- Holds the two lenses next to the eye in a sealed telescope, and closes the barrel's rear end.
- Datum: barrel's rear end; distances run forward.
- Barrel: counterbore 21.4 mm, 2.3 deep; smooth bore 19.3 to 6.1, after a lead-in for the O-ring, 0.7 long and 19.8 wide at the counterbore; thread 19 × 0.5 to 11.3.
- A loose shim in the counterbore, 0.4 to 2.4 long, 19.4 inside, sets the focus. The cell must be tightened fully on it.
- Lens stack: 15 mm across, 9.4 long, flat at both ends. A threaded ring, 16 × 0.5, clamps it from the front.
- O-rings of 1 mm cord: 12 bore behind the lenses, 17.5 at the barrel joint, squeezed 20 %.
- The eye sits 19.7 behind the last glass and needs 15 clear of the rim.
- IP65, disinfectant; 8,000 a year.

Everything here is round and has to run true, so the cell is turned from 6061-T6 with threads and lens seats in one chucking. It is anodised, and painted black only inside the rear opening. The paint must stay off the lens bore, the seal's recess and the thread: 0.02 mm of it a side would take 0.04 of the lenses' 0.05 mm play.

A flange, 21.3 mm across and 0.9 mm thick, tightens on the shim. The 19 mm thread is 4.2 mm long, so about 2.2 mm stays engaged even on the longest shim. Between them lie a smooth land and the O-ring groove, 17.7 mm at its floor.

The lenses drop into a 15.05 mm bore from the front, past a lead-in. Behind them the seal lies in a recess 0.8 mm deep. The rear opening is 11.5 mm, which leaves a seat 1.3 mm wide under the whole ring, so it can't be squeezed out past the lip. That lip is 0.9 mm thick and puts the rim 1.7 mm behind the glass: 18 mm remain for the eye.

Two holes of 1.2 mm in the rear face take a pin key.

CAD program (CadQuery, mm):

```python
"""Eyepiece cell.

z = 0 is the cell's front end, and z runs toward the eye; outlines are (diameter, z).
On a shim of 1.4 the rear face, z = 15.9, is flush with the barrel's rear end, the brief's datum.
"""

import cadquery as cq

FINE = 0.5
LEAD = 0.35
BREAK, BEVEL = 0.15, 0.1  # broken edges of the tube and of the flange
SQUEEZED = 0.8
GROOVE_W = 1.3
PLAY = 0.05  # of the lenses, on the diameter; of the flange and the land in the barrel, on each side
EYE_LENS_D = 15
EYE_LENS_T = 3.2
EYE_SPACER_L = 3
LIP = 0.9
NECK_BORE, EYE_THREAD, EYE_MOUTH_D = 21.4, 19, 19.3
EYE_ROOT_D = EYE_MOUTH_D - 2 * SQUEEZED
EYE_L, EYE_FLANGE_T, EYE_LAND, EYE_THREAD_L = 15.9, 0.9, 2.9, 4.2
EYE_KEY_D, EYE_KEY_AT, EYE_KEY_DEPTH = 1.2, 8.4, 1.2
EYE_TUBE_D = 17.6
EYE_RING_BORE = 14.1
EYE_OPENING = EYE_RING_BORE - 2 * GROOVE_W  # the lip carries the whole width of the eye lens seal
STOP_THREAD = 16
EYE_FLANGE_D = NECK_BORE - 2 * PLAY
EYE_LAND_D = EYE_MOUTH_D - 2 * PLAY
EYE_GROOVE_AT = EYE_L - EYE_FLANGE_T - EYE_LAND - GROOVE_W
EYE_SEAT = EYE_L - LIP - SQUEEZED
FIELD_SEAT = EYE_SEAT - 2 * EYE_LENS_T - EYE_SPACER_L
EYE_OUT = [(EYE_TUBE_D - 2 * BREAK, 0), (EYE_TUBE_D, BREAK), (EYE_TUBE_D, EYE_GROOVE_AT - EYE_THREAD_L),
           (EYE_THREAD - 2 * LEAD, EYE_GROOVE_AT - EYE_THREAD_L), (EYE_THREAD, EYE_GROOVE_AT - EYE_THREAD_L + LEAD),
           (EYE_THREAD, EYE_GROOVE_AT), (EYE_ROOT_D, EYE_GROOVE_AT), (EYE_ROOT_D, EYE_GROOVE_AT + GROOVE_W),
           (EYE_LAND_D, EYE_GROOVE_AT + GROOVE_W), (EYE_LAND_D, EYE_L - EYE_FLANGE_T),
           (EYE_FLANGE_D - 2 * BEVEL, EYE_L - EYE_FLANGE_T), (EYE_FLANGE_D, EYE_L - EYE_FLANGE_T + BEVEL), (EYE_FLANGE_D, EYE_L)]
EYE_IN = [(STOP_THREAD, 0), (STOP_THREAD, FIELD_SEAT - FINE), (STOP_THREAD - FINE, FIELD_SEAT - FINE),
          (STOP_THREAD - FINE, FIELD_SEAT + LEAD), (EYE_LENS_D + PLAY, FIELD_SEAT + 2 * LEAD), (EYE_LENS_D + PLAY, EYE_SEAT),
          (EYE_RING_BORE, EYE_SEAT), (EYE_RING_BORE, EYE_L - LIP), (EYE_OPENING, EYE_L - LIP),
          (EYE_OPENING, EYE_L - FINE), (EYE_OPENING + 2 * FINE, EYE_L)]


def section(outside, inside):
    """The half section between two outlines."""
    return cq.Workplane("XZ").polyline([(d / 2, z) for d, z in outside + inside[::-1]]).close()


cell = section(EYE_OUT, EYE_IN).revolve(360, (0, 0, 0), (0, 1, 0))
cell = (
    cell.faces(">Z").workplane(origin=(0, 0, EYE_L))
    .polarArray(EYE_KEY_AT, 0, 360, 2)
    .hole(EYE_KEY_D, EYE_KEY_DEPTH)  # for a pin key
)

result = cell
```
